A 1.25 kg core of steel and magnets stands on this piece inside a tube separator, with its underside 22 mm above the bench. Taking x from the centre plane, y from the case's top front edge and z from the bench (mm), the core has M3 threads at x ±31.3, y 12.5 and 40, used with 9 mm washers at 0.4 N m; the case's floor offers seats at z 6.2, x ±25, y 21 and 48, for 2.9 mm screws from below; and a supply board with its top at z 10.6 hangs by 2.2 mm tapping screws from (-6.5, 56) and (22, 57.5), carrying a socket 9 wide and 11 high at x 12, y 55.5 to 70. The tube channel and lamps need x ±17.5 free from the front to y 47.5, the case leaves x ±40, a shipping shock puts about 150 N sideways on each floor seat, and we build 1,500 a year.

The channel comes down through the middle, so the plan is a U, open to the front. It is a shallow injection moulding in PC-ABS, with a 2.5 mm deck and 2 mm skirts.

The sideways shock sizes the legs. They are 5.8 mm across at their ends and 13.3 mm long. Standing free, 150 N would put about 95 MPa on their roots, more than the plastic bears. Ribs 1.4 mm thick, across the legs and from leg to leg, reach down to z 11 and leave only 4.8 mm free, which gives about 37 MPa.

At 0.4 N m an M3 screw pulls about 670 N. Over the washer's 55 mm² that is 12 MPa on the deck, low enough to limit creep.

Two small bosses carry the supply board. A window 14 mm wide, open to the rear, lets the socket rise into the deck's height. The outer walls taper by 1° and the bosses by 0.5° for release.

CAD program (CadQuery, mm):

```python
"""Chassis."""

from math import radians, tan
import cadquery as cq

WIDTH = 88
DEPTH = 76.5
WALL = 2
ROOT_R = 0.5
TAPER, DRAFT = 1, 0.5  # degrees: of the skirts and the window; of the ribs, the bosses and their holes
PLUG_X = 12
MAGNET_T = 10
GLUE = 0.1
POLE_X = 18
CORE_Z = 22
YOKE_T = 6.35
YOKE_X = POLE_X + MAGNET_T + GLUE
YOKE_HOLES = [(s * (YOKE_X + YOKE_T / 2), y) for s in (-1, 1) for y in (12.5, 40)]  # M3 threads in the core's underside
CHASSIS_X, CHASSIS_FRONT, CHASSIS_BACK, CHASSIS_Z, CHASSIS_R = 38.5, 5, 63.5, 11, 3
BAY_X, BAY_Y, WINDOW_W, DECK_T, RIB_T = 18.3, 48.8, 14, 2.5, 1.4
LEG_X, LEG_ROWS = 25, (21, 48)
LEGS, DECK_Z = [(s * LEG_X, y) for s in (-1, 1) for y in LEG_ROWS], CORE_Z - DECK_T
CLEAR_D = 3.4
SEAT_WALL = 1.6
CUP_Z = 4.6
BOSS_D, BOSS_HOLE, SMALL_BOSS_D, SMALL_BOSS_HOLE = 5.8, 2.4, 4.4, 1.8
CUP_TOP = CUP_Z + SEAT_WALL
SUPPLY_Z = 10.6
SUPPLY_SCREWS = [(-6.5, 56), (22, 57.5)]
SOCKET_FRONT = 13.7
MOUTH_Y = 70
SOCKET_AT = (PLUG_X, MOUTH_Y - SOCKET_FRONT)
SLOPE = tan(radians(DRAFT))


def studs(places, d, root, tip):
    """Drafted bosses or core pins, d across at their tips."""
    height = abs(tip - root)
    pin = cq.Solid.makeCone(
        d / 2 + height * SLOPE, d / 2, height, cq.Vector(0, 0, 0), cq.Vector(0, 0, 1 if tip > root else -1)
    )
    return cq.Workplane("XY", origin=(0, 0, root)).pushPoints(places).eachpoint(lambda loc: pin.moved(loc), True)


def plinth(inset, top):
    """The chassis's body, open to the front round the channel."""
    bay_x, bay_y = BAY_X + inset, BAY_Y + inset
    side, front, back = CHASSIS_X - inset, CHASSIS_FRONT + inset, CHASSIS_BACK - inset
    half = [(bay_x, bay_y), (bay_x, front), (side, front), (side, back)]
    plan = (
        cq.Sketch()
        .polygon([*half, *[(-x, y) for x, y in half[::-1]], half[0]])
        .vertices(">>Y[1]")  # inner corners of the bay
        .fillet(CHASSIS_R + inset)
        .reset()
        .vertices(">Y or <Y")
        .fillet(CHASSIS_R - inset)
        .reset()
    )
    return cq.Workplane("XY", origin=(0, 0, CHASSIS_Z)).placeSketch(plan).extrude(top - CHASSIS_Z, taper=TAPER)


# ribs across the legs and from leg to leg, drawn on the deck and extruded downwards
rib_plane = cq.Plane((0, sum(LEG_ROWS) / 2, DECK_Z), (1, 0, 0), (0, 0, -1))
leg_pitch = LEG_ROWS[1] - LEG_ROWS[0]
cross_ribs = (
    cq.Workplane(rib_plane)
    .rarray(1, leg_pitch, 1, 2)
    .rect(WIDTH, RIB_T)
    .extrude(DECK_Z - CHASSIS_Z, taper=DRAFT)
)
long_ribs = (
    cq.Workplane(rib_plane)
    .rarray(2 * LEG_X, 1, 2, 1)
    .rect(RIB_T, leg_pitch)
    .extrude(DECK_Z - CHASSIS_Z, taper=DRAFT)
)
cavity = plinth(WALL, DECK_Z).cut(cross_ribs.union(long_ribs))

chassis = (
    plinth(0, CORE_Z)
    .cut(cavity)
    .union(studs(LEGS, BOSS_D, DECK_Z, CUP_TOP))
    .union(studs(SUPPLY_SCREWS, SMALL_BOSS_D, DECK_Z, SUPPLY_Z))
)
chassis = chassis.edges().filter(lambda e: abs(e.Center().z - DECK_Z) < 0.01).fillet(ROOT_R)
chassis = (
    chassis.cut(studs(LEGS, BOSS_HOLE, CUP_TOP, DECK_Z))
    .cut(studs(SUPPLY_SCREWS, SMALL_BOSS_HOLE, SUPPLY_Z, DECK_Z))
    .copyWorkplane(cq.Workplane("XY", origin=(0, 0, CORE_Z)))
    .pushPoints(YOKE_HOLES)
    .hole(CLEAR_D, DECK_T)
)

# window for the socket
window = (
    cq.Workplane("XY", origin=(PLUG_X, SOCKET_AT[1] - WALL + DEPTH / 4, CHASSIS_Z))
    .placeSketch(cq.Sketch().rect(WINDOW_W, DEPTH / 2).vertices().fillet(1).reset())
    .extrude(CORE_Z - CHASSIS_Z, taper=TAPER)
)

result = chassis.cut(window)
```
